At the front of a robot's wrist, this part carries the hollow shaft that rolls the gripper. From the wrist housing's front face and the roll axis (y across, z up), the face spans y ±45 and z -88 to 98 mm, with four M6 threads at y ±33, z -74 and 72, and 5 mm dowels at (-36, -45) and (36, 50); the shaft's 40 mm journal runs from 2 to 37 mm ahead and its flange starts at 38, while a drive pinion's 20 mm end reaches 9 mm ahead at z 51. A slip ring's standing half, of 71.3 mm bore and 9 mm thickness, sits 20 mm ahead, held by two M3 screws at (±26, -35), with its lead at (31, 29); its turning half, of 72 mm bore, fills the room from there to the flange. The gripper holds 15 kg 345 mm ahead, outdoors; 12 a year.

Only 35 mm of journal is available, so the two bearings must stand as far apart as it allows. Thin-section bearings of 40 × 62 × 12 mm, pressed in from either end, have centres 23 mm apart. The front one then carries 147 × (345 − 8) / 23 = 2.2 kN from the payload.

I mill the part from a block of 6061. A plate 20 mm thick covers the housing's face, and a 71 mm boss runs on through the slip ring to 37 mm, leaving 4.5 mm of wall round the front bearing. Between the seats the bore narrows to 57 mm, which gives both outer rings a shoulder.

The M6 heads sit in counterbores 7 mm deep, just below the front face. From behind come the dowel holes, the countersunk slip ring screws and a 23 mm seat for the pinion's bush. A 7 mm hole passes the lead.

CAD program (CadQuery, mm):

```python
"""Wrist nose. x runs forward along the roll axis, and the housing's front face lies at x = 55."""

import cadquery as cq


def grid(us, vs):
    return [(u, v) for u in us for v in vs]


CLEARANCE, COUNTERBORE = {3: 3.4, 4: 4.5, 5: 5.5, 6: 6.6, 8: 9, 10: 11, 12: 13.5}, {4: 8.5, 5: 10.5, 6: 11}
PRESS = 0.03
LEAD_IN = 0.5
WRIST_Y = 45
WRIST_FRONT = 55
WRIST_Z = (-88, 98)
HAND_GEARS = dict(m=1.5, pinion=26, wheel=42)
HAND_MOTOR_Z = HAND_GEARS["m"] * (HAND_GEARS["pinion"] + HAND_GEARS["wheel"]) / 2
RING_LEAD_AT = (31, 29)
NOSE_FACE, NOSE_END, NOSE_SCREWS, NOSE_DOWELS = 75, 92, grid((-33, 33), (-74, 72)), [(-36, -45), (36, 50)]
RING_SCREWS = [(-26, -35), (26, -35)]

low, top = WRIST_Z
back = cq.Workplane("YZ", origin=(WRIST_FRONT, 0, 0))
front = cq.Workplane("YZ", origin=(NOSE_FACE, 0, 0))

nose = (
    cq.Workplane("XY")
    .box(NOSE_FACE - WRIST_FRONT, 2 * WRIST_Y, top - low, centered=(False, True, False))
    .translate((WRIST_FRONT, 0, low))
    .edges(">X and <Z").fillet(4)
    .edges(">X and >Z").fillet(16)
    .union(front.circle(71 / 2).extrude(NOSE_END - NOSE_FACE))
)

# 61908 bearings
seat = (62 - PRESS) / 2
bore = (
    cq.Workplane("XY")
    .polyline([
        (WRIST_FRONT, 0),
        (WRIST_FRONT, seat + LEAD_IN),
        (WRIST_FRONT + LEAD_IN, seat),
        (WRIST_FRONT + 14, seat),
        (WRIST_FRONT + 14, 57 / 2),
        (NOSE_END - 12, 57 / 2),
        (NOSE_END - 12, seat),
        (NOSE_END - LEAD_IN, seat),
        (NOSE_END, seat + LEAD_IN),
        (NOSE_END, 0),
    ])
    .close()
    .revolve(360, (0, 0), (1, 0))
)
nose = nose.cut(bore)

nose = nose.copyWorkplane(front).pushPoints(NOSE_SCREWS).cboreHole(CLEARANCE[6], COUNTERBORE[6], 7)
nose = (
    nose.copyWorkplane(cq.Workplane("ZY", origin=(WRIST_FRONT, 0, 0)))
    .pushPoints([(z, y) for y, z in RING_SCREWS])
    .cskHole(CLEARANCE[3], 2.24 * 3, 90)
)
nose = nose.copyWorkplane(back).pushPoints(NOSE_DOWELS).circle(5.02 / 2).cutBlind(9)

# bush of the roll pinion's outer end
nose = (
    nose.copyWorkplane(back).pushPoints([(0, HAND_MOTOR_Z)]).circle(23 / 2).cutBlind(11)
    .edges(cq.selectors.NearestToPointSelector((WRIST_FRONT, 0, HAND_MOTOR_Z)))
    .chamfer(LEAD_IN)
)
nose = nose.copyWorkplane(front).pushPoints([RING_LEAD_AT]).hole(7)

result = nose
```
